In each driven joint of a walking exoskeleton, the thin steel cup of a strain wave gear is clamped to the output flange by eight M4 socket screws of class 12.9 on a 30 mm circle, and this part lies between their 7 mm heads and the floor of the cup. The floor's flat boss is 40 mm across with a 20 mm bore, and the joint's peak of 157 N m passes under it by friction alone, at a coefficient of 0.5, which a diamond-coated shim between the floor and the flange gives. The nearest turning part is 11 mm above the boss, everything runs in grease, and eight are needed a year.

Friction carries the torque, so what counts is an even press on the whole boss. Each screw must give at least 157 / (8 × 0.5 × 0.015) = 2.6 kN.

One ring does this better than eight loose washers. It bridges the gaps between the heads, and it goes into the deep cup as a single piece. Its outside and bore copy the boss, 40 and 20 mm, so it presses on all of it and overhangs nowhere.

The holes are 4.5 mm, which leaves 2.75 mm of metal on either side. Fully tightened, a screw gives about 7 kN, and under its head, on about 23 mm², that makes some 300 MPa. This is above the yield of 304 stainless, about 210 MPa, so the heads leave a slight print. But the metal there is hemmed in and bears about its tensile strength, 500 MPa or more, so the ring carries it.

It is laser cut from 2 mm sheet. With the 4 mm heads on top, the stack is 6 mm high and stays clear of the turning parts.

The model, in CadQuery:

```python
"""Cup washer."""

import cadquery as cq

CLEAR = {3: 3.4, 4: 4.5, 5: 5.5, 6: 6.6, 8: 9}
CUP_BOSS = 40
CUP_BORE = 20
CUP_CIRCLE = 30
WASHER_T = 2

t = WASHER_T

washer = (
    cq.Workplane("XY")
    .circle(CUP_BOSS / 2)
    .circle(CUP_BORE / 2)
    .extrude(t)
    .cut(
        cq.Workplane("XY")
        .polarArray(CUP_CIRCLE / 2, 0, 360, 8)
        .circle(CLEAR[4] / 2)
        .extrude(t)
    )
)

result = washer
```
